- The part takes the first stage's output in a planetary gearhead and drives the second stage.
- Datum: the front face of the first stage's carrier. That carrier is a steel disc 2.7 mm thick with a 4 mm reamed bore and 0.3 mm chamfers; the sun turns with it.
- Three planets, 15 teeth, module 0.4, 20°, profile shift 0.2, run 5.8 mm off the axis, from 0.5 to 4.0 mm ahead of the datum.
- The next carrier's face is at 4.1 mm. That carrier turns once for 4.38 turns of the sun, inside a fixed ring of 44 teeth.
- A loose washer of 7.2 mm bore lies round the sun, on the datum.
- Behind the carrier, another gear turns close to its rear face.
- Torque: 0.16 N·m in a knock, either way.
- Make 3,000 a year.

Ring and ratio decide the count: 44 / (4.38 − 1) = 13 teeth, which still leave a solid 4.48 mm root. With 13 and 15 teeth the plain centre distance would be 5.6 mm, so a profile shift of 0.35 on the sun, with the planets' 0.2, opens it to 5.8.

Gear and stub are one piece of 16MnCr5, turned, hobbed and case-hardened. The stub is 4.03 mm, thinner than the tooth roots, so the hob runs out freely over it. It is ground after hardening for a 0.03 mm press in the carrier. Of its 2.5 mm length, 1.9 grips; 0.16 N·m needs only about 28 MPa there. It stops 0.2 mm inside the carrier's rear face, away from the gear behind.

The teeth are 3.9 mm long. They start at the carrier's face and end 0.2 mm short of the next one, which gives 3.4 mm of overlap with the planets. The 6.25 mm tips pass the washer's bore.

CAD program (FreeCAD, mm):

```python
"""Sun gear."""

import math
import FreeCAD as App
import Part
from FreeCAD import Vector

LEAD_IN = 0.3  # chamfer on seats, spigots and shaft ends
TIGHT = 0.03
SLIP = 0.04  # the tooth outline is drawn this much larger than the tip diameter
RUN = 0.2  # axial play of running pieces
MODULE, PRESSURE_ANGLE, BACKLASH = 0.4, 20, 0.025
SUN_TEETH = 13
SUN_SHIFT = 0.35
SUN_TIP_D = 6.25
CARRIER_T = 2.7
CARRIER_BORE = 4
PLANET_W = 3.5
SUN_W = PLANET_W + 2 * RUN  # length of the teeth
STUB_LEN = CARRIER_T - RUN  # ends inside the carrier's rear face
TOOTH_CHAMFER = 0.15


def polar(radius, degrees):
    return Vector(radius * math.cos(math.radians(degrees)), radius * math.sin(math.radians(degrees)), 0)


def half_section(*corners):
    """The section of a turned piece from its corners, each (diameter, z) or (diameter, z, chamfer)."""
    # on the -x side, so that the seam of the turned faces falls in a tooth gap
    points = [Vector(-c[0] / 2, 0, c[1]) for c in corners]
    outline = []
    for k, (point, corner) in enumerate(zip(points, corners)):
        if len(corner) > 2:
            for neighbour in (points[k - 1], points[(k + 1) % len(points)]):
                outline.append(point + (neighbour - point).normalize() * corner[2])
        else:
            outline.append(point)
    return Part.Face(Part.makePolygon(outline + outline[:1]))


def flank(teeth, shift, thinned, inner_d, outer_d, steps=3):
    """One involute flank of a tooth that points along x: (radius, degrees) from inner_d to outer_d."""
    angle = math.radians(PRESSURE_ANGLE)
    base = MODULE * teeth / 2 * math.cos(angle)
    half = (math.pi / 2 + 2 * shift * math.tan(angle) - thinned / MODULE) / teeth + math.tan(angle) - angle
    first, last = (math.sqrt(max((d / 2 / base) ** 2 - 1, 0)) for d in (inner_d, outer_d))
    rolls = [first + (last - first) * k / (steps - 1) for k in range(steps)]
    return [(base * math.hypot(1, t), math.degrees(half - t + math.atan(t))) for t in rolls]


def root_d(teeth, shift):
    return MODULE * (teeth - 2.5 + 2 * shift)


def tooth_outline(teeth, shift, thinned, inner_d, outer_d):
    """Involute teeth between two circles, the first along x."""
    side = flank(teeth, shift, thinned, inner_d, outer_d)
    (foot_r, foot), (tip_r, tip), pitch = side[0], side[-1], 360 / teeth
    root_r = inner_d / 2
    curves = []
    for at in (k * pitch for k in range(teeth)):
        rising = [polar(r, at - a) for r, a in side]
        falling = [polar(r, at + a) for r, a in reversed(side)]
        curves += [
            Part.LineSegment(polar(root_r, at - foot), rising[0]),
            Part.Arc(*rising),
            Part.Arc(rising[-1], polar(tip_r, at), falling[0]),
            Part.Arc(*falling),
            Part.LineSegment(falling[-1], polar(root_r, at + foot)),
            Part.Arc(polar(root_r, at + foot), polar(root_r, at + pitch / 2), polar(root_r, at + pitch - foot)),
        ]
    return Part.Face(Part.Wire([c.toShape() for c in curves]))


stub = CARRIER_BORE + TIGHT
section = half_section(
    (0, -STUB_LEN),
    (stub, -STUB_LEN, LEAD_IN),
    (stub, 0),
    (SUN_TIP_D, 0, TOOTH_CHAMFER),
    (SUN_TIP_D, SUN_W, TOOTH_CHAMFER),
    (0, SUN_W),
)
turned = section.revolve(Vector(0, 0, 0), Vector(0, 0, 1), 360)

outline = tooth_outline(SUN_TEETH, SUN_SHIFT, BACKLASH, root_d(SUN_TEETH, SUN_SHIFT), SUN_TIP_D + SLIP)
toothed = outline.translated(Vector(0, 0, -SUN_W)).extrude(Vector(0, 0, 2 * SUN_W))

result = turned.common(toothed)
Part.show(result)
```
